At the tail of a quadcopter one piece holds the radio parts and takes the knocks; 1,000 a year. Origin on the ground under the aircraft's centre, tail toward +y. Two 5 mm posts stand at (±9.5, 80) between plates at z = 8 and 40.5; the lower plate ends at y = 84, the upper at y = 85.5. Right under the upper plate, a 2 mm thick strap from each side panel comes in from ahead and outside and ends in a 7.4 mm eye round the post. Two video antennas with 3.5 mm stems enter at (±10.3, 95, 42.3), leaning 31 degrees from upright, in a direction 51 degrees from sideways toward the tail. A receiver, 12 by 19 by 3.6 mm, needs its front 4.5 mm free for plugging. Its rod antenna, 2.2 mm thick and 50 long, lies crosswise at y = 105, z = 11.5. A buzzer, 9 mm across and 5.5 deep, must be heard. Leads come from the front, where y = 71 is the limit. An 18 mm square positioning module, up to 6 mm thick, may be added facing the sky.

Rubbery TPU can grip all these parts without screws, and it survives tail landings, so I mould the piece in it. The post bores are 4.8 mm, and the body is 32.7 mm tall in a 32.5 mm gap, so the plates squeeze it still. The antenna bores are 3.3 mm and grip 13 mm of stem; at their slant no simple mould core reaches them, so they are drilled afterwards. The rod antenna snaps in from behind through a 1.4 mm throat.

The other seats for electrics open to the front, in one direction of pull: the receiver's pocket, 14.5 mm deep so that its plug end stands out, the buzzer's seat with a hollow behind it for the sound, and the ways for the leads. Four more cores there take out thick material, which would sink and cool slowly. A sloping shelf at the back has a 19 mm pocket, 6 mm deep, for the module. Its floor slopes 20 degrees, and its walls stand square to the floor, 19 mm apart there and no closer above it; the pocket's core pulls that way. Between upright walls an 18 mm module would lie flat only up to about 3.5 mm thick, and at 6 mm it would lack 0.9 mm of length. The outer faces have 1 degree of draft from the middle.

The part in CadQuery (millimetres):

```python
"""Tail holder."""

import math
import cadquery as cq

ARM_T = 7
PLATE_T = 2.5
TOP_T = 2
BOTTOM_Z = 5.5
ARM_Z = BOTTOM_Z + PLATE_T
MIDDLE_Z = ARM_Z + ARM_T
DECK_Z = MIDDLE_Z + PLATE_T
SHORT_STANDOFF = 23
TOP_Z = DECK_Z + SHORT_STANDOFF
ROOF_Z = TOP_Z + TOP_T
STANDOFF_D = 5
PLAY, DRAFT = 0.15, 1
GRIP, SQUEEZE = 0.2, 0.1  # TPU and rubber are this much tighter than what they hold, and this much taller than their room
TAIL_POST = (9.5, 80)
EDGE_BREAK = 0.3
LUG_D = 7.4
STRAP_T = 2
TAIL_FRONT, TAIL_BACK, TAIL_W, POST_BORE = 75.5, 88, 27, STANDOFF_D - GRIP
TAIL_BODY = [(TAIL_FRONT, ARM_Z - SQUEEZE), (TAIL_BACK, ARM_Z - SQUEEZE), (TAIL_BACK, TOP_Z + SQUEEZE), (TAIL_FRONT, TOP_Z + SQUEEZE)]  # squeezed between the plates
TAIL_HEAD = [(84, 26), (91.5, 34.5), (99.5, 38.5), (100.5, 42.8), (97, 42.8), (94.5, 41.5), (86, 41.5), (84, 38)]
TAIL_FIN = [(88, 41), (91, 48.5), (94, 48.5), (105, 43.2), (103, 39), (91.5, 33)]
TAIL_SHELF = [(86, 37.5), (131, 20.8), (128, 11.8), (108.5, 18.6), (86, 26.8)]
TAIL_BOSS = [(84.3, 28), (108, 21), (113.5, 19), (113.5, 14.4), (115.3, 12.3), (114.8, 9), (112, 6.2), (91.5, 7), (89, BOTTOM_Z), (84.3, BOTTOM_Z)]
TAIL_SCOOP = [(89, 17), (101, 15.5), (102.6, 10.2), (108, 9.2), (108, 8), (89, 9.5)]
TAIL_HEAD_W, TAIL_FIN_W, SHELF_W, TAIL_BOSS_W = 25, 8, 24, 20
SHELF_POCKET, SHELF_POCKET_DEPTH = 19, 6  # for a positioning module
TAIL_PASSAGE = (11, 12, 31, 14)  # width, height, z, depth; for the coaxial leads
TAIL_CORES = [(9, 4, 27.2, 27), (4, 4, 37.6, 18.5), (6, 3, 17.8, 35), (8, 3, 11, 22)]  # likewise; they keep the walls even
TAIL_DIMPLE, TAIL_EYE = (81, 32.7, 4.5, 5.5), (85, 22.5, 2.4)  # y, z, then length and height, or diameter
SHELF_RECESS = (16, 4.9, 16, 5.5, 5)  # along the shelf, below its top, length, height, depth
COAX_D, COAX_WAY, ANTENNA_WAY = 1.1, 2.7, 17  # the ways pass a U.FL plug
ANTENNA_ROOT, ANTENNA_LEAN, ANTENNA_SPLAY = (10.3, 95, 42.3), 31, 51
STEM_D = 3.5
STEM_IN = 13
SOCKET_D = 7.5
ROD_D = 2.2
ROD_AT = (105, 11.5)
ROD_THROAT = 1.4
BUZZER_D, BUZZER_H, BUZZER_Z, SOUND_PORT, SOUND_ROOM = 9, 5.5, 19.3, 3, (7, 30)  # the room behind it, across and deep
RECEIVER, RECEIVER_Z, RECEIVER_OUT = (12, 19, 3.6), 9, 4.5  # its end with the U.FL socket and the solder pads stands out of the holder
TAIL_CHAMFER, TAIL_CORNER = 0.7, 1


def both(points):
    """Points of the left side, and their twins on the right."""
    return [(side * x, y) for x, y in points for side in (1, -1)]


def anticlockwise(points):
    return points[::-1] if sum(a[0] * b[1] - b[0] * a[1] for a, b in zip(points, [*points[1:], points[0]])) < 0 else points


def slope(draft):
    return math.tan(math.radians(draft))


def lofted(sections):
    """A solid with straight sides through sections of corner points."""
    return cq.Solid.makeLoft([cq.Wire.makePolygon(section, close=True) for section in sections], True)


def inset(outline, by):
    """The corners of a closed outline, moved inward."""
    points = anticlockwise(outline)
    normals = [cq.Vector(a[1] - b[1], b[0] - a[0], 0).normalized() for a, b in zip(points, [*points[1:], points[0]])]
    corners = zip(points, [normals[-1], *normals[:-1]], normals)
    return [(cq.Vector(p[0], p[1], 0) + (m + n) * (by / (1 + m.dot(n)))).toTuple()[:2] for p, m, n in corners]


def flared(plane, at, width, height, length, draft, radius=0):
    """A rectangle at a local point of the plane, drawn out along the normal; it widens with the draft."""
    sections = []
    for out in (0, length):
        more = out * slope(draft)
        section = cq.Sketch().rect(width + 2 * more, height + 2 * more)
        if radius:
            section = section.vertices().fillet(radius + more).reset()
        sections.append(section.moved(cq.Location(cq.Vector(at[0], at[1], at[2] + out))))
    return cq.Workplane(plane).placeSketch(*sections).loft()


TAIL_POSTS = both([TAIL_POST])


def antenna_place(side):
    """The frame at the mouth of an antenna's socket, with z along the stem and x outward."""
    lean, splay = math.radians(ANTENNA_LEAN), math.radians(ANTENNA_SPLAY)
    x, y, z = ANTENNA_ROOT
    stem = cq.Vector(side * math.sin(lean) * math.cos(splay), math.sin(lean) * math.sin(splay), math.cos(lean))
    return cq.Plane((side * x, y, z), cq.Vector(side, 0, 0) - stem * abs(stem.x), stem)


def antenna_bore():
    """Drilled along the stem: a lead-in, the length that grips it, and the way for its lead."""
    bore, way = (STEM_D - GRIP) / 2, COAX_WAY / 2
    return (
        cq.Workplane("XZ")
        .polyline([(0, -ANTENNA_WAY - 0.6 * way), (way, -ANTENNA_WAY), (way, -STEM_IN - 0.6 * (bore - way)), (bore, -STEM_IN), (bore, -EDGE_BREAK), (bore + EDGE_BREAK, 0), (0, 0)])
        .close()
        .revolve(360, (0, 0), (0, 1))
        .val()
    )


def shelf_plane():
    """On top of the shelf at its root, with y toward its tip."""
    root, tip = cq.Vector(0, *TAIL_SHELF[0]), cq.Vector(0, *TAIL_SHELF[1])
    return cq.Plane(root, (1, 0, 0), cq.Vector(1, 0, 0).cross(tip - root))


def shelf_pocket():
    """Its floor slopes with the shelf; its walls stand square to the floor, so that a thick module lies flat."""
    middle = math.dist(*TAIL_SHELF[:2]) - SHELF_W / 2  # leaves as much wall at the tip as at the sides
    return flared(shelf_plane(), (0, middle, -SHELF_POCKET_DEPTH), SHELF_POCKET, SHELF_POCKET, 2 * SHELF_POCKET_DEPTH, DRAFT, 1)


def tail_hollows():
    """All that opens to the front: the seats of receiver and buzzer, the ways of the leads and of the sound, and the cores."""
    def hollow(across, high, z, depth, radius=0):
        return flared("ZX", (z, 0, TAIL_FRONT - 1), high, across, depth + 1, -DRAFT / 2, radius)

    width, length, height = RECEIVER
    hollows = [hollow(across, high, z, depth, 1) for across, high, z, depth in (TAIL_PASSAGE, *TAIL_CORES)]
    hollows.append(hollow(width, height, RECEIVER_Z + height / 2, length - RECEIVER_OUT, 0.3))
    for d, z, depth, draft in (
        (BUZZER_D, BUZZER_Z, BUZZER_H, DRAFT),
        (SOUND_ROOM[0], BUZZER_Z, SOUND_ROOM[1], DRAFT / 2),
        (COAX_WAY + 0.5, ROD_AT[1], ROD_AT[0] - TAIL_FRONT, DRAFT / 2),
    ):
        hollows.append(cq.Solid.makeCone(d / 2, d / 2 - (depth + 1) * slope(draft), depth + 1, cq.Vector(0, TAIL_FRONT - 1, z), cq.Vector(0, 1, 0)))
    for across, low, high, depth in ((SOUND_PORT, BUZZER_Z, TAIL_PASSAGE[2], TAIL_PASSAGE[3] - 1), (2 * COAX_D, ROD_AT[1], RECEIVER_Z + height + COAX_D + 0.2, length)):
        hollows.append(hollow(across, high - low, (low + high) / 2, depth))
    return hollows


def drafted(outline, width, edge):
    """A (y, z) outline drawn out from the middle to half its width, with draft and a chamfer."""
    return lofted([[(x, y, z) for y, z in inset(outline, x * slope(DRAFT) + more)] for x, more in ((0, 0), (width / 2 - edge, 0), (width / 2, edge))])


def tail_lead_ins():
    """The funnels at the foot of the standoffs' bores."""
    return [cq.Solid.makeCone(POST_BORE / 2 + 0.5, POST_BORE / 2, 0.8, cq.Vector(x, y, ARM_Z - SQUEEZE)) for x, y in TAIL_POSTS]


def tail_body():
    """The tail holder's outside."""
    def recess(width, depth):
        return cq.Workplane("YZ").workplane(offset=width / 2 - depth)

    half = cq.Workplane(obj=drafted(TAIL_BODY, TAIL_W, TAIL_CORNER))
    for outline, width in ((TAIL_HEAD, TAIL_HEAD_W), (TAIL_FIN, TAIL_FIN_W), (TAIL_SHELF, SHELF_W), (TAIL_BOSS, TAIL_BOSS_W)):
        half = half.union(drafted(outline, width, TAIL_CHAMFER))
    half = half.union(cq.Workplane(antenna_place(1)).center(-SOCKET_D / 2, 0).slot2D(2 * SOCKET_D, SOCKET_D).extrude(2 - STEM_IN))
    half = half.cut(flared(antenna_place(1), (SOCKET_D / 2, 0, 0), 2 * SOCKET_D - 2, SOCKET_D - 2, SOCKET_D, 10 * DRAFT))
    half = half.intersect(cq.Workplane("YZ", origin=(0, TAIL_FRONT, 0)).rect(200, 200).extrude(TAIL_W))
    half = half.cut(recess(TAIL_BOSS_W, 1.5).polyline(TAIL_SCOOP).close().extrude(TAIL_W))
    half = half.cut(recess(TAIL_W, 0.5).center(*TAIL_DIMPLE[:2]).rect(*TAIL_DIMPLE[2:]).extrude(2))
    half = half.cut(recess(TAIL_W, 2).center(*TAIL_EYE[:2]).circle(TAIL_EYE[2] / 2).extrude(2))
    along, below, length, height, depth = SHELF_RECESS
    shelf = shelf_plane()
    side = cq.Plane(shelf.toWorldCoords((SHELF_W / 2 - depth, along, -below)), shelf.zDir, (1, 0, 0))
    half = half.cut(flared(side, (0, 0, 0), height, length, TAIL_W, DRAFT, 0.8))
    # the seat of the side panel's strap
    seat = (TAIL_POST[1] + LUG_D / 2 + PLAY - LUG_D, TOP_Z - STRAP_T + GRIP + STRAP_T, TAIL_POST[0] - LUG_D / 2 - PLAY)
    half = half.cut(flared("YZ", seat, 2 * LUG_D, 2 * STRAP_T, TAIL_W, DRAFT))
    # the receiver's antenna snaps in from behind, lead first
    rod, widening = (ROD_D - GRIP) / 2, slope(DRAFT / 2)
    throat = [(0, ROD_THROAT / 2), (1.6, ROD_THROAT / 2), (12, ROD_D), (12, -ROD_D), (1.6, -ROD_THROAT / 2), (0, -ROD_THROAT / 2)]
    half = half.cut(cq.Solid.makeCone(rod, rod + TAIL_W * widening, TAIL_W, cq.Vector(0, *ROD_AT), cq.Vector(1, 0, 0)))
    half = half.cut(lofted([[(x, ROD_AT[0] + y, ROD_AT[1] + z) for y, z in inset(throat, -x * widening)] for x in (0, TAIL_W)]))
    return half.union(half.mirror("YZ"))


tail = tail_body()
for hollow in (*tail_hollows(), shelf_pocket()):
    tail = tail.cut(hollow)
# the bores that grip the standoffs
tail = tail.cut(cq.Workplane("XY").pushPoints(TAIL_POSTS).circle(POST_BORE / 2).extrude(ROOF_Z))
for lead_in in tail_lead_ins():
    tail = tail.cut(lead_in)
for side in (1, -1):
    tail = tail.cut(antenna_bore().moved(cq.Location(antenna_place(side))))

result = tail
```
